Requirements for a hand-set throttle screw that bleeds trapped air from the end of a cylinder's stroke. Heights are from the edge of the 3 mm throat that it closes.

- The cap offers an M6 x 0.5 thread from 5.5 to 15.3 mm, then a smooth bore of 8.5 mm.
- A fixed stop ring, with a 7.5 mm hole, has its underside at 21.4 mm and its top at 25.4 mm. It must keep the screw in.
- Nothing may rise above 26 mm, even fully open.
- Shut to fully open in three turns. Air reaches the throat through a 2 mm hole, so more opening than that is of no use.
- An O-ring, 6 x 1.5, seals it at 10 bar and above while it is being turned.
- The user has a 3 mm hexagon key and may overtighten.
- Quantity: 20,000 a year.

Three turns of a 0.5 mm pitch lift the screw 1.5 mm, so its collar ends at 19.9 mm, just that far below the stop ring. The cone runs from 4 to 2 mm over 5 mm. Fully open it measures 2.4 mm at the throat and frees 2.5 mm², a little less than the 3.1 mm² of the feed hole, so every turn has an effect.

The collar is 8.3 mm across. Its groove, 6.1 mm at the bottom, leaves 1.2 mm for the 1.5 mm cord, a squeeze of 20%. When shut, the collar's underside is 0.4 mm above the floor of its bore. An overtightened needle lands there before its cone is driven deep into the throat.

The part is turned from C360 brass, which cuts cleanly at this size, and then nickel-plated. The head is 7 mm across, passes through the ring and has a broached hexagon 2.5 mm deep.

CAD program (OpenSCAD, mm):

```openscad
// Needle.

$fn = 96;

RING_FLOOR = 43.9;
RING_H = 4;
HEAD_D = 7;
SOCKET = 3;
SOCKET_MOUTH = 4.6;
SOCKET_DEPTH = 2.5;
NEEDLE_D = 6;
NEEDLE_PITCH = 0.5;
NEEDLE_SEAT = 22.5;
STEM_D = 4;
CONE_LENGTH = 5;
CONE_TIP = 2;
NEEDLE_TURNS = 3;
DRILL_POINT = 140;
COLLAR_TOP = RING_FLOOR - NEEDLE_TURNS * NEEDLE_PITCH - NEEDLE_SEAT;
COLLAR_D = 8.3;
COLLAR_H = 4.2;
NEEDLE_GROOVE_D = 6.1;
NEEDLE_GROOVE_W = 2;
NEEDLE_TOP = COLLAR_TOP + RING_H + 0.5;
NEEDLE_THREAD_FROM = 7;
NEEDLE_RELIEF = 1.5;
eps = 0.01;

// The corners of a drilled hole's end in a half section: full diameter to depth, then the point.
function drilled(d, depth, way = -1) =
    [[d / 2, depth], [0, depth + way * d / 2 / tan(DRILL_POINT / 2)]];

under = COLLAR_TOP - COLLAR_H;
groove = COLLAR_TOP - (COLLAR_H - NEEDLE_GROOVE_W) / 2;
r = NEEDLE_D / 2;
collar = COLLAR_D / 2;
root = NEEDLE_D / 2 - 0.4;

module needle() {
    difference() {
        rotate_extrude()
            polygon(concat([
                [0, -CONE_LENGTH / 2],
                [CONE_TIP / 2, -CONE_LENGTH / 2],
                [STEM_D / 2, CONE_LENGTH / 2],
                [STEM_D / 2, NEEDLE_THREAD_FROM],
                [root, NEEDLE_THREAD_FROM],
                [r, NEEDLE_THREAD_FROM + 0.4],
                [r, under - NEEDLE_RELIEF],
                [root, under - NEEDLE_RELIEF],
                [root, under],
                [collar, under],
                [collar, groove - NEEDLE_GROOVE_W],
                [NEEDLE_GROOVE_D / 2, groove - NEEDLE_GROOVE_W],
                [NEEDLE_GROOVE_D / 2, groove],
                [collar, groove],
                [collar, COLLAR_TOP],
                [HEAD_D / 2, COLLAR_TOP],
                [HEAD_D / 2, NEEDLE_TOP - 0.3],
                [HEAD_D / 2 - 0.3, NEEDLE_TOP],
                [SOCKET_MOUTH / 2, NEEDLE_TOP],
                [SOCKET / 2, NEEDLE_TOP - (SOCKET_MOUTH - SOCKET) / 2]
            ], drilled(SOCKET, NEEDLE_TOP - SOCKET_DEPTH - 0.5)));

        // hexagon socket
        translate([0, 0, NEEDLE_TOP - SOCKET_DEPTH])
            cylinder(r = (SOCKET / 2 + 0.02) / cos(30), h = SOCKET_DEPTH + eps, $fn = 6);
    }
}

needle();
```
